Please design the lower half of a folding rotor arm for a toy quadcopter. The fold axis is the origin, the rotor axis is at x 15, ground is z 0; millimetres.

- Upper half: meets at z 17. Peg 1.2 x 1.0 at (10.3, 1.8). Its springy strap has a bar from z 13.6 to 14.6, inner face at x 19.25, with a 3.8 opening above it.
- Motor: can 6.0 x 15, top at z 20.7, two 0.5 leads from its lower end, which must reach the fold axis. The propeller is later pressed onto its shaft from above.
- Hull: collar 4.8 across on the fold axis; window z 14.8 to 19.2; room for an eye of 7.5. Its walls stop a 6.2 wide beam.
- Detent: plunger 2.0 square and spring 2.0 across, on the line y 0.4 from the collar out to x 9.2, pushing with up to 8.3 N. A stop ear stands 0.4 proud toward +y.

Lift is 0.155 N; falls are 1.5 m. 200,000 a year.

The motor decides the pod. It stands on a ledge at z 5.7, gripped by four crush ribs that bite 0.1 each, so the can's tolerance doesn't matter much. The wall round it is about 1.05. Below the ledge a 3.6 bore gives the leads room to turn into a duct on the inner side. A 2.0 hole in the foot lets a thin pin, set between the leads, back the motor while the propeller is pressed on. Three grooves in the foot open into the bore.

I mould it in ABS, which is stiff yet lets the strap snap on. All hollows open upward at z 17 or downward at the foot, so the mould draws straight.

The beam is 2.1 deep with a 1.0 floor. A 2.2 wide trough takes plunger and spring, with a side slot for the ear, and a walled channel beside it keeps the leads off the spring. The eye's bore is 5.0, for 0.2 of play on the collar. A barb on the pod catches the strap's bar by 0.28, with 0.2 of room so that it clicks in.

The model, in FreeCAD:

```python
"""Lower arm A."""

import math
import FreeCAD as App
import Part
from FreeCAD import Vector

ARM_LENGTH = 15.0
SEAM = 17.0  # height of the joint between the shells, and between the halves of an arm
THIN = 1.0
DRAFT = 0.6
PLAY = 0.1
CLEAR = 0.15
LEAD_IN = 0.3
CRUSH, CRUSH_ANGLE = 0.1, 70  # crush ribs: interference a side, and the angle of their edge
BEAM_W, BEAM_HALF, EYE_R = 6.2, 2.1, 3.6  # with walls thick enough to fill
POST_PLAY = 0.2
CAM_D = 4.8
NOTCH_SEAT, NOTCH_PAST = 2.35, 2  # where the nose's centre bottoms in a notch; degrees by which a notch lies beyond its stop
HOLD_FLANK = 31
DETENT_Y = 0.4
DETENT_W = 2.0
DETENT_L = 2.2
DETENT_EAR_L, DETENT_EAR_H, DETENT_OUT, DETENT_IN = 0.9, 0.4, 0.25, 0.85  # the ear keeps the plunger in a loose arm, and ends its travel
SPRING_L = 4.6
LEAD_WAY_W = 0.6  # beside the spring, behind a wall
POD_R = 4.2
DUCT_W = 5.0
DUCT_OUT = 5.2
POD_ROUND = 0.65
POD_SLOT_W = 1.7
POD_SLOT_TOP = 7.6
POD_SLOT_FLOOR = 2.85
STRAP_W = 5.8
STRAP_CATCH = 0.28
STRAP_IN = 4.25
STRAP_LOW = 13.6
STRAP_ROOM = 0.2  # between the pod's barb and the strap's bar, which rises as it springs
MOTOR_D = 6.0
MOTOR_SEAT = 5.7
FOOT_BORE_D = 3.6
FOOT_HOLE_D = 2.0
WIRE_WAY_W = 2.8
GRIP_L, GRIP_ANGLES = 9.0, (50, 146, -146, -50)
PEG_D, PEG_L, PEG_AT, PEG_TIGHT = 1.2, 1.0, (10.3, 1.8), 0.03
ON_POD = Vector(ARM_LENGTH, 0, 0)
Z_AXIS = Vector(0, 0, 1)
NOTCH_CENTRE = App.Rotation(Z_AXIS, -NOTCH_PAST).multVec(Vector(NOTCH_SEAT, DETENT_Y, 0))
DETENT_X = NOTCH_CENTRE.x + (DETENT_Y - NOTCH_CENTRE.y) * math.tan(math.radians(HOLD_FLANK + NOTCH_PAST))
SPRING_X = DETENT_X + DETENT_L


def polygon(points):
    return Part.makePolygon(points + points[:1])


def turned(*outline):
    """A body of revolution about z, from its (radius, height) corners."""
    profile = Part.Face(polygon([Vector(r, 0, z) for r, z in outline]))
    return profile.revolve(Vector(0, 0, 0), Z_AXIS, 360)


def crush_ribs(grip_d, angles, lead_in, end):
    """Knife-edged ribs along a bore, which stand CRUSH into a shaft of this diameter. They run out at the height lead_in, where the shaft enters."""
    tip, foot, full = grip_d / 2 - CRUSH, grip_d / 2 + LEAD_IN, lead_in + math.copysign(THIN, end - lead_in)
    half = (foot - tip) * math.tan(math.radians(CRUSH_ANGLE / 2))
    sections = []
    for z, back in ((lead_in, LEAD_IN), (full, 0), (end, 0)):
        sections.append(polygon([Vector(tip + back, 0, z), Vector(foot + back, -half, z), Vector(foot + back, half, z)]))
    rib = Part.makeLoft(sections, True, True)
    return [rib.rotated(Vector(0, 0, 0), Z_AXIS, angle) for angle in angles]


def spoke(centre, r, angle):
    """The point at this radius and angle (in radians) from the inward direction, -x."""
    return centre + Vector(-r * math.cos(angle), r * math.sin(angle), 0)


def pod_section(r, z, inset):
    """The pod's tube, with the duct for the motor leads on its inner side."""
    centre = Vector(ARM_LENGTH, 0, z)
    r, outer, side = r - inset, DUCT_OUT + PLAY - inset, DUCT_W / 2 - inset
    corner_r, neck_r = 0.7 - inset, 0.6 + inset
    corner_angle = math.asin((side - corner_r) / (outer - corner_r))
    neck_angle = math.asin((side + neck_r) / (r + neck_r))
    corner = spoke(centre, outer - corner_r, corner_angle)
    neck = spoke(centre, r + neck_r, neck_angle)
    p = [
        spoke(centre, outer, corner_angle),
        spoke(corner, corner_r, (corner_angle + math.pi / 2) / 2),
        corner + Vector(0, corner_r, 0),
        neck - Vector(0, neck_r, 0),
        spoke(neck, -neck_r, (neck_angle + math.pi / 2) / 2),
        spoke(centre, r, neck_angle),
    ]
    q = [Vector(v.x, -v.y, v.z) for v in p]
    curves = [
        Part.Arc(p[0], p[1], p[2]),
        Part.LineSegment(p[2], p[3]),
        Part.Arc(p[3], p[4], p[5]),
        Part.Arc(p[5], centre + Vector(r, 0, 0), q[5]),
        Part.Arc(q[5], q[4], q[3]),
        Part.LineSegment(q[3], q[2]),
        Part.Arc(q[2], q[1], q[0]),
        Part.Arc(q[0], centre - Vector(outer, 0, 0), p[0]),
    ]
    return Part.Wire([curve.toShape() for curve in curves])


def make_beam():
    base = Vector(0, 0, SEAM - BEAM_HALF)
    eye = Part.makeCylinder(EYE_R, BEAM_HALF, base)
    bar = Part.makeBox(ARM_LENGTH - MOTOR_D / 2, BEAM_W, BEAM_HALF, base - Vector(0, BEAM_W / 2, 0))
    return eye.fuse(bar).removeSplitter()


def beam_room():
    """In both halves of the beam: the trough for the detent's plunger and spring, with a slot for its ear, and beside it the way of the leads."""
    half, outer, duct = DETENT_W / 2 + PLAY, THIN - BEAM_W / 2, ARM_LENGTH - DUCT_OUT + THIN
    inner = outer + LEAD_WAY_W
    depth = BEAM_HALF - THIN
    floor = SEAM - depth
    trough = Part.makeBox(SPRING_X + SPRING_L, 2 * half, depth, Vector(0, DETENT_Y - half, floor))
    ear_slot = Part.makeBox(DETENT_OUT + DETENT_EAR_L + DETENT_IN, half + DETENT_EAR_H, depth, Vector(SPRING_X - DETENT_EAR_L - DETENT_OUT, DETENT_Y, floor))
    outline = [(0, inner), (0, outer), (duct - 0.4, outer), (duct + 0.7, -WIRE_WAY_W / 2), (duct + 2, -WIRE_WAY_W / 2), (duct + 2, 0.3), (duct - 0.2, 0.3), (duct - 1.2, inner)]
    lead_way = Part.Face(polygon([Vector(x, y, floor) for x, y in outline])).extrude(Vector(0, 0, depth))
    return trough.multiFuse([ear_slot, lead_way]).removeSplitter()


def duct_section(z, inset):
    """A rounded rectangle, whose corners keep their centres as it shrinks."""
    length, half, r = DUCT_OUT - THIN, (WIRE_WAY_W - 0.1) / 2, 0.4
    left, right, side = ARM_LENGTH - length + r, ARM_LENGTH - r, half - r
    arcs = []
    for i, (x, y) in enumerate(((right, side), (left, side), (left, -side), (right, -side))):
        angles = [math.radians(90 * i + a) for a in (0, 45, 90)]
        arcs.append([Vector(x + (r - inset) * math.cos(a), y + (r - inset) * math.sin(a), z) for a in angles])
    edges = []
    for i, arc in enumerate(arcs):
        edges.append(Part.Arc(*arc).toShape())
        edges.append(Part.LineSegment(arc[2], arcs[(i + 1) % 4][0]).toShape())
    return Part.Wire(edges)


def wire_duct(top, depth):
    inset = depth * math.tan(math.radians(DRAFT))
    return Part.makeLoft([duct_section(top, 0), duct_section(top - depth, inset)], True, True)


def motor_bore():
    """The can is gripped by four crush ribs, and stands on a ledge that also backs its rear cap; its leads turn in the foot below."""
    r = MOTOR_D / 2
    bore = turned((0, 0), (FOOT_HOLE_D / 2, 0), (FOOT_HOLE_D / 2, THIN), (FOOT_BORE_D / 2 - PLAY / 2, THIN), (FOOT_BORE_D / 2, MOTOR_SEAT), (r + PLAY / 2, MOTOR_SEAT), (r + CLEAR, SEAM - LEAD_IN), (r + LEAD_IN, SEAM), (0, SEAM))
    for rib in crush_ribs(MOTOR_D, GRIP_ANGLES, MOTOR_SEAT + GRIP_L, MOTOR_SEAT):
        bore = bore.cut(rib)
    return bore.translated(ON_POD)


def make_lower_arm_a():
    bore_r = (CAM_D + POST_PLAY) / 2
    inset = SEAM * math.tan(math.radians(DRAFT))
    arm = Part.makeLoft([pod_section(POD_R, SEAM, 0), pod_section(POD_R, 0, inset)], True, True)
    arm = arm.makeFillet(POD_ROUND, [e for e in arm.Edges if e.BoundBox.ZMax < 0.01])
    arm = arm.fuse(make_beam()).removeSplitter()
    arm = arm.cut(beam_room())
    eye = SEAM - BEAM_HALF
    arm = arm.cut(turned((0, eye), (bore_r + 0.2, eye), (bore_r, eye + 0.2), (bore_r, SEAM), (0, SEAM)))
    arm = arm.cut(motor_bore())
    arm = arm.cut(wire_duct(SEAM, SEAM - THIN))
    # three grooves in the foot, which open into the bore above the ledge
    low = (POD_SLOT_W + PLAY) / 2
    high = low - POD_SLOT_TOP * math.tan(math.radians(DRAFT))
    outline = [(-low, 0), (low, 0), (high, POD_SLOT_TOP), (-high, POD_SLOT_TOP)]
    cutter = Part.Face(polygon([Vector(POD_SLOT_FLOOR, y, z) for y, z in outline])).extrude(Vector(POD_R, 0, 0))
    cutter = cutter.makeFillet(0.5, [e for e in cutter.Edges if e.CenterOfMass.z > POD_SLOT_TOP - 0.1 and abs(e.CenterOfMass.y) > 0.1])
    for angle in (0, 120, 240):
        arm = arm.cut(cutter.rotated(Vector(0, 0, 0), Z_AXIS, angle).translated(ON_POD))
    # barb, under which the bar of the cap's strap clicks in
    foot, tip, under = ARM_LENGTH + POD_R - 0.7, ARM_LENGTH + STRAP_IN + STRAP_CATCH, STRAP_LOW + THIN + STRAP_ROOM
    half = STRAP_W / 2 - THIN - CLEAR
    outline = [(foot, under), (tip, under), (tip, under + 0.9), (tip - 0.45, SEAM), (foot, SEAM)]
    barb = Part.Face(polygon([Vector(x, -half, z) for x, z in outline])).extrude(Vector(0, 2 * half, 0))
    arm = arm.fuse(barb).removeSplitter()
    hole_r = (PEG_D - PEG_TIGHT) / 2
    peg_hole = turned((0, 0), (0, -PEG_L - CLEAR), (hole_r, -PEG_L - CLEAR), (hole_r, -PLAY), (hole_r + PLAY, 0))
    return arm.cut(peg_hole.translated(Vector(*PEG_AT, SEAM)))


result = make_lower_arm_a()
Part.show(result)
```
